- A track wheel of a caravan trolley turns on this axle, which stands still.
- Datum: inboard face of the inner bar, distances outboard in mm.
- Inner bar: 0 to 6.35, with a 20.3 slot along the track. Outer bar: 147.35 to 152.11, with a 20.3 hole. The axle must not slip out of either.
- Two 6004 bearings (20 bore) at 7.35 to 19.35 and 134.35 to 146.35.
- At the inner bar it must be adjustable 2 mm either way along the track, by an M5 x 20 set screw bearing on a seat in the bar, 13.65 mm from the axle's middle position toward the machine's centre. A 5.4 slit through the bar runs from that seat to the bar's end, for the screw and its key.
- The screw's key comes from the track's end. The track's edge stands from 1.85 outboard, up to 67 mm from the axle's centre.
- Worst bearing load: 2.5 kN, inboard. Wet, gritty.
- 8,000 a year.

The bearings set the diameter: 20 mm, ground to 19.99 so that they slide on by hand. Strength isn't the limit. The inboard bearing sits only 10 mm from the middle of its bar, so 2.5 kN bends the axle with about 25 Nm, or 32 MPa. C45 bar, turned, ground centreless and blackened, is ample. Blackening alone doesn't stop rust in the wet, so the axle must be greased before it is fitted.

The axle is 158.1 mm long and stands 3 mm out of each bar. There a standard groove, 19 mm across and 1.3 mm wide, takes a circlip, which holds the axle without threads or a head.

The inner end is cross-tapped M5, 3.01 mm outboard of the datum, so that the screw's tip lands on the bar's thickness. A straight hole would aim the key at the track's edge. The hole therefore leans 3.3 degrees, and the key passes on the inboard side of the track.

With a lean of 4 degrees, 2.75 mm from the datum, the hole would break about 0.35 mm into the outboard flank of the circlip's groove on the key's side. At 3.3 degrees and 3.01 mm it ends 0.03 mm short of the groove. There is no room for more: further outboard the screw would meet the shim between bar and bearing, and with less lean the key would meet the skirt of the inner cover. So thin a land can break out in tapping. The circlip pulls on the other flank, so it still holds the axle. But the edge must be deburred, and the screw must go in before the circlip, whose rim just reaches into the screw's way.

The part in build123d (millimetres):

```python
"""Axle. Its inner end, at z = 0, is cross-tapped for the set screw, whose key comes from +x. z points outboard; the brief's datum is at z = 3."""

from math import cos, radians, sin
from build123d import *

PLATE = 4.76  # stock 3/16 inch plate for 5 mm
CHANNEL_Y = 200
INNER_BAR_Y = 59
INNER_BAR_T = 6.35
INNER_FACE = INNER_BAR_Y - INNER_BAR_T
JACK_D = 5
JACK_Y = 55.66  # with the lean, keeps the hole out of the circlip's groove and the screw off the shim
JACK_LEAN = 3.3
AXLE_D = 20
AXLE_FIT = AXLE_D - 0.01
AXLE_Y = (INNER_FACE - 3, CHANNEL_Y + PLATE + 3)
CIRCLIP_GROOVE = (19, 1.3)  # DIN 471 for a 20 mm shaft
AXLE_L = AXLE_Y[1] - AXLE_Y[0]
AXLE_GROOVE = INNER_FACE - AXLE_Y[0] - CIRCLIP_GROOVE[1] - 0.1
JACK_PLANE = Plane((0, 0, JACK_Y - AXLE_Y[0]), x_dir=(0, 1, 0), z_dir=(cos(radians(JACK_LEAN)), 0, -sin(radians(JACK_LEAN))))


def turned(*points):
    """The solid of a half section (radius, z) about z; a third number is the radius of an arc to that point."""
    with BuildPart() as p:
        with BuildSketch(Plane.XZ):
            with BuildLine():
                for start, end in zip(points, points[1:] + points[:1]):
                    RadiusArc(start[:2], end[:2], end[2]) if end[2:] else Line(start[:2], end)
            make_face()
        revolve(axis=Axis.Z)
    return p.part


r, groove = AXLE_FIT / 2, CIRCLIP_GROOVE[0] / 2
end = [(0, 0), (r - 0.5, 0), (r, 0.5), (r, AXLE_GROOVE), (groove, AXLE_GROOVE), (groove, AXLE_GROOVE + CIRCLIP_GROOVE[1]), (r, AXLE_GROOVE + CIRCLIP_GROOVE[1])]
with BuildPart() as p:
    add(turned(*end, *[(x, AXLE_L - z) for x, z in reversed(end)]))
    with Locations(JACK_PLANE):
        Cylinder(JACK_D / 2, AXLE_D + 4, mode=Mode.SUBTRACT)

result = p.part
```
